Two of these form the walls of a hollow boom that holds a log grapple in front of a loader, 600 a year. Measured from the front face and foot of the hitch plate, the wall is welded to that face between 107 and 220 mm up, stands on a cross beam at 107 mm, and ends at a 56 mm tube centred 814 mm forward and 896 mm up; a 6.35 mm back plate rises from 220 mm, leaning 20° forward for 390 mm, then bends 32° back for its last 92 mm, and 4.76 mm strips will close the other edges. The pair carries 7.6 kN at the tube, and two 19 mm hoses must leave through each wall about 230 mm behind it, sliding in and out over 2 mm rubber edging as the grapple swings.

The log must hang ahead of the loader and the boom must stay clear above it, so the wall rises steeply and then turns forward as a gooseneck. Laser-cut 4.76 mm S355 gives that outline in one flat piece, about 107 mm deep along the leaning back plate, 150 mm where the top strip starts, and tapering from there to the tube as the moment falls.

Four tabs, 30 mm long, stand up through the back plate and top strip and locate the box for welding. They are as high as the plates are thick. The front end is cupped to the tube with 0.15 mm of room all round.

The hose window is 104 × 52 mm with 14 mm corners, long enough for the hoses to slide. It costs strength: at its front only about 9 mm of wall is left above it and 11 mm below. Under the full load its corners see up to about 290 MPa, against 355 MPa yield, so this is the place to watch in a load test.

The model, in FreeCAD:

```python
"""Boom side."""

import FreeCAD as App
import Part
from FreeCAD import Vector
from math import cos, dist, radians, sin, sqrt, tan

THIN, PLATE, THICK, HEAVY = 4.76, 6.35, 7.94, 9.53
BEND_R = {THIN: 6, PLATE: 8, THICK: 10, HEAVY: 12}
WELD_PLAY = 0.3
BEAM_Z = 107
BOOM_W = 94
CROWN, CROWN_R, CROWN_UP, CROWN_OUT = (-281, 1017), 150, 115, 190
BELLY_FOOT, BELLY_H, BELLY_R, BELLY_UP, BELLY_OUT = (-85, BEAM_Z), 882, 85, 110, 181.5
NOSE = (-814, 896)
BACK_FOOT = (0, 220)
BACK_L = 390
BACK_BEND = 32
WINDOW, WINDOW_R, WINDOW_AT, WINDOW_TILT = (104, 52), 14, (-584, 921), 6  # the hoses slide in and out of the boom here
TAB_L = 30
BACK_TAB, CROWN_TAB, NOSE_TABS = 50, 36, (72, 364)
NOSE_TUBE = (56, 28, BOOM_W)  # rings are (outside, bore, length)


def step(point, heading, length):
    return (point[0] + length * cos(radians(heading)), point[1] + length * sin(radians(heading)))


def meet(p, a, q, b):
    """Where the line through p at heading a crosses the line through q at heading b."""
    return step(p, a, ((q[0] - p[0]) * sin(radians(b)) - (q[1] - p[1]) * cos(radians(b))) / sin(radians(b - a)))


def setback(radius, angle):
    return radius * tan(radians(abs(angle) / 2))


def outline(corners):
    """A face through corners (x, y) or (x, y, radius)."""
    points = [Vector(corner[0], corner[1], 0) for corner in corners]
    ends, arcs = [], []
    for i, (x, y, *radius) in enumerate(corners):
        corner = points[i]
        if radius:
            r = radius[0]
            back = (points[i - 1] - corner).normalize()
            ahead = (points[(i + 1) % len(points)] - corner).normalize()
            half = back.getAngle(ahead) / 2
            start = corner + back * (r / tan(half))
            end = corner + ahead * (r / tan(half))
            middle = corner + (back + ahead).normalize() * (r / sin(half) - r)
            ends.append((start, end))
            arcs.append(Part.Arc(start, middle, end).toShape())
        else:
            ends.append((corner, corner))
            arcs.append(None)
    edges = []
    for i, arc in enumerate(arcs):
        if arc:
            edges.append(arc)
        edges.append(Part.LineSegment(ends[i][1], ends[(i + 1) % len(ends)][0]).toShape())
    return Part.Face(Part.Wire(edges))


def placed(shape, at, heading):
    """The shape turned to the heading and moved from the origin to the point."""
    return shape.rotated(Vector(0, 0, 0), Vector(0, 0, 1), heading).translated(Vector(at[0], at[1], 0))


MOUNT_R = BEND_R[PLATE] + PLATE


def at_nose(point, heading):
    """Where a line from the point runs into the nose tube."""
    foot = meet(point, heading, NOSE, heading + 90)
    return step(foot, heading, -sqrt((NOSE_TUBE[0] / 2) ** 2 - dist(foot, NOSE) ** 2))


BACK_FACE = step(BACK_FOOT, BELLY_UP + 90, PLATE)
BACK_KNEE = step(BACK_FACE, BELLY_UP, BACK_L + setback(MOUNT_R, BACK_BEND))
CROWN_IN = meet(step(CROWN, CROWN_UP + 90, THIN), CROWN_UP, step(CROWN, CROWN_OUT + 90, THIN), CROWN_OUT)
CROWN_FROM, CROWN_TO = meet(CROWN_IN, CROWN_UP, BACK_KNEE, BELLY_UP - BACK_BEND), at_nose(CROWN_IN, CROWN_OUT)
STRIP_FROM = meet(CROWN, CROWN_UP, BACK_KNEE, BELLY_UP - BACK_BEND)
BELLY = meet(BELLY_FOOT, BELLY_UP, (0, BELLY_H), 0)
BELLY_IN = meet(step(BELLY, BELLY_UP - 90, THIN), BELLY_UP, step(BELLY, BELLY_OUT - 90, THIN), BELLY_OUT)
BELLY_TO = at_nose(BELLY_IN, BELLY_OUT)

tabs = [(step(BACK_FACE, BELLY_UP, BACK_TAB), BELLY_UP, PLATE), (step(step(STRIP_FROM, CROWN_UP + 90, THIN), CROWN_UP, CROWN_TAB), CROWN_UP, THIN)]
tabs += [(step(CROWN_TO, CROWN_OUT, -back), CROWN_OUT, THIN) for back in NOSE_TABS]

part = outline([(0, BEAM_Z), BACK_FOOT, BACK_FACE, (*BACK_KNEE, MOUNT_R), CROWN_FROM, (*CROWN_IN, CROWN_R - THIN), CROWN_TO, NOSE, BELLY_TO,
                (*BELLY_IN, BELLY_R + THIN), meet(BELLY_IN, BELLY_UP, BELLY_FOOT, 0)]).extrude(Vector(0, 0, THIN))
part = part.multiFuse([placed(Part.makeBox(TAB_L, 2 * height, THIN, Vector(-TAB_L / 2, -height, 0)), at, heading)
                       for at, heading, height in tabs])

nose = placed(Part.makeCylinder(NOSE_TUBE[0] / 2 + WELD_PLAY / 2, THIN), NOSE, CROWN_OUT)
w, h = WINDOW[0] / 2, WINDOW[1] / 2
window = outline([(-w, -h, WINDOW_R), (w, -h, WINDOW_R), (w, h, WINDOW_R), (-w, h, WINDOW_R)]).extrude(Vector(0, 0, THIN))
part = part.cut(nose).cut(placed(window, WINDOW_AT, WINDOW_TILT))

result = part.removeSplitter()
Part.show(result)
```
